On the left side of a folding toy car, one bracket hangs the rear frame on a rotating 3 mm hexagon shaft and also carries a yoke leg that swings about the same axis. Taking the shaft's axis as datum, with z outward from the frame's screw axis, x along the frame and y up, a brass eyelet (4 mm barrel, 3.5 mm long) enters from z -2.1, the leg's 6.3 mm eye spans z 4.3 to 8.5 (above y 14 the leg stays on the -x side of the axis wherever it swings), a rotating hub begins at z 9.1, and the frame offers a 6 mm screw peg ending at x 6.8, y 18.2 (3 mm screw, 5.7 mm head), behind a notch 9 mm wide. A hand on the car puts 25 N on the leg and 32 N along x between shaft and frame; 50,000 a year are wanted for indoor use.

The leg must swing on something that does not turn with the hexagon. The bracket therefore carries its own journal, 6.2 mm in diameter, from z 4.2 to 9.0. Acetal suits this sliding seat, and injection moulding forms journal, web and foot in one shot.

The eyelet presses into a 3.95 mm seat at the inner end. From there the bore widens to 4.1 mm, clear of the shaft's 3.46 mm corners, and leaves about 1 mm of wall at the journal's tip.

The foot is 8.8 mm wide, so the frame's notch keeps it from turning on its single screw. It is 4 mm thick, with the screw head sunk 2 mm.

The web is 3.4 mm thick and 4.9 mm wide where it meets the foot. There 32 N acts on a lever of 14.2 mm: 454 / 13.6 = 33 MPa, about half of acetal's yield strength. The leg's 25 N acts 6.4 mm outside the web's middle and bends it sideways: 160 / 9.4 = 17 MPa at most, since the shaft steadies the eyelet. Together they put up to 50 MPa on the web's corner, about three quarters of yield.

The model, in build123d:

```python
"""Hinge bracket."""

from functools import cache
from math import radians, tan
from build123d import *

DRAFT, CORE_DRAFT = 1, 0.6
FOOT = (Align.CENTER, Align.CENTER, Align.MIN)
EYELET_D = 4
EYELET_LENGTH = 3.5
EYELET_LIP = 0.3
EYELET_SEAT = EYELET_D - 0.05
SCREW_CLEAR = 3.2
LEG_IN = 22.8
REAR_TOP = 25.5
RAIL_OUT = 27.1
RAIL_START = -1
PEG_Y = 18.5
PEG_SEAT = 7.3
REAR_PEG = 6.8
BRACKET_HUB_R, BRACKET_HALF, BRACKET_WEB = 3.6, 2.1, 1.7
JOURNAL_D = 6.2
BRACKET_FOOT, BRACKET_FOOT_HALF, BRACKET_CLAMPED = 4, 4.4, 2
HUB_IN = RAIL_OUT + EYELET_LIP + 0.2
SPOT_D = 6.2


def outline(points, radius=0, plane=Plane.XY):
    turning = sum(a[0] * b[1] - a[1] * b[0] for a, b in zip(points, [*points[1:], points[0]]))
    with BuildSketch(plane) as sketch:
        Polygon(*(points if turning > 0 else points[::-1]), align=None)
        if radius:
            fillet(sketch.vertices(), radius)
    return sketch.sketch


def panel(x0, x1, y0, y1, z=0, radius=0):
    return outline([(x0, y0), (x1, y0), (x1, y1), (x0, y1)], radius, Plane.XY.offset(z))


def disc(d, z=0, at=(0, 0)):
    with BuildSketch(Plane.XY.offset(z)) as sketch:
        with Locations(at):
            Circle(d / 2)
    return sketch.sketch


def core_pin(d, foot, tip, at=(0, 0), land=0):
    """A round hole cored from z = foot: it narrows with draft to the size d, which it keeps for the land that ends at z = tip."""
    length = tip - foot - land
    with BuildPart() as pin:
        with Locations((*at, foot)):
            Cone(d / 2 + length * tan(radians(CORE_DRAFT)), d / 2, length, align=FOOT)
        if land:
            extrude(disc(d, tip, at), -land)
    return pin.part


def bracket_profile():
    seat = REAR_TOP - PEG_SEAT
    with BuildSketch() as sketch:
        Circle(BRACKET_HUB_R - 0.1)
        Polygon((-2.8, 0), (3.2, 0), (3.6, seat), (RAIL_START, seat), align=None)
    return sketch.sketch


def bracket_bore():
    """The eyelet's seat at the inner end; from there the bore widens toward the rotating hub."""
    with BuildPart() as bore:
        add(core_pin(EYELET_SEAT, PEG_Y - HUB_IN + 0.1, BRACKET_HALF, land=EYELET_LENGTH), rotation=(180, 0, 0))
    return bore.part


@cache
def make_hinge_bracket():
    """Hangs the rear frame on the centre shaft on the left; z runs outward"""
    seat, shoulder, end = REAR_TOP - PEG_SEAT, LEG_IN - PEG_Y - 0.1, HUB_IN - PEG_Y - 0.1
    with BuildPart() as part:
        extrude(bracket_profile(), BRACKET_WEB, both=True)
        for length in (-BRACKET_HALF, shoulder):
            extrude(disc(2 * BRACKET_HUB_R), length, taper=DRAFT)
        with Locations((0, 0, shoulder)):
            Cone(JOURNAL_D / 2, JOURNAL_D / 2 - (end - shoulder) * tan(radians(CORE_DRAFT)), end - shoulder, align=FOOT)
        chamfer(part.edges().filter_by(GeomType.CIRCLE).sort_by(Axis.Z)[-1], 0.3)
        extrude(panel(0.2, REAR_PEG + BRACKET_FOOT_HALF, seat - BRACKET_FOOT, seat), BRACKET_FOOT_HALF, both=True, taper=CORE_DRAFT)
        add(bracket_bore(), mode=Mode.SUBTRACT)
        with Locations((0, 0, -BRACKET_HALF)):
            Cone(EYELET_SEAT / 2 + 0.3, EYELET_SEAT / 2 - 0.1, 0.4, align=FOOT, mode=Mode.SUBTRACT)
        with Locations(Plane.XZ.offset(BRACKET_FOOT - seat)), Locations((REAR_PEG, 0)):
            CounterBoreHole(SCREW_CLEAR / 2, SPOT_D / 2, BRACKET_FOOT - BRACKET_CLAMPED, BRACKET_FOOT)
    return part.part


result = make_hinge_bracket()
```
